Two tanks, one for fuel and one for hydraulic oil, stand left and right of the pumps in a robot's hull. Each needs a floor that closes it and holds it down. The same piece should serve both sides, whose layouts are mirror images; 80 pieces a year.

Seen on the left tank, from its centre, forward and outboard positive:
- The tank's steel walls measure 442 x 304 mm outside.
- A drain boss of 32 diameter stands at (-165, 0), over an opening in the hull's floor.
- The hull's floor, a 7.9 mm steel plate, supports the whole area.
- Room: 227 to the rear, 260 forward, 230 outboard, 160 inboard.
- A spanner reaches only the front and the outboard side.

The heavier tank holds 100 L of oil. The vehicle jolts and stands on 30° slopes.

The hull carries the weight, so this plate has to seal, weld well and hold the tank down. S235 of 4.76 mm does that and stays flat beside the weld.

On the two sides without access it stands only 5 mm proud of the walls, enough for an outside fillet weld. At the front and outboard it extends 28 mm as a flange. Three 9 mm holes on each, 14 mm from the wall, take M8 screws where a tool can reach them.

It is a flat laser-cut blank, 475 x 337, with no threads or countersinks. Turned over, it fits the other tank, so one drawing serves both. The drain opening is 32.5 for the weld-in boss, and the corners are rounded at 10.

The part in CadQuery (millimetres):

```python
"""Tank bottom."""

import cadquery as cq

PLATE_5 = 4.76
CLEAR = {3: 3.4, 4: 4.5, 5: 5.5, 6: 6.6, 8: 9, 10: 11, 12: 13.5, 16: 17.5, 20: 22}  # clearance holes, ISO 273
TANK = (442, 304)
TANK_BOLTS = [(TANK[0] / 2 + 14, y) for y in (-130, 0, 130)] + [(x, TANK[1] / 2 + 14) for x in (-200, -20, 160)]
DRAIN_AT = (-165, 0)
DRAIN_D = 32


def make_tank_bottom():
    x0, x1 = -TANK[0] / 2 - 5, TANK[0] / 2 + 28
    y0, y1 = -TANK[1] / 2 - 5, TANK[1] / 2 + 28
    return (
        cq.Workplane("XY")
        .moveTo((x0 + x1) / 2, (y0 + y1) / 2)
        .rect(x1 - x0, y1 - y0)
        .extrude(PLATE_5)
        .edges("|Z")
        .fillet(10)
        .faces(">Z")
        .workplane(origin=(0, 0, 0))
        .pushPoints([DRAIN_AT])
        .hole(DRAIN_D + 0.5)
        .pushPoints(TANK_BOLTS)
        .hole(CLEAR[8])
    )


result = make_tank_bottom()
```
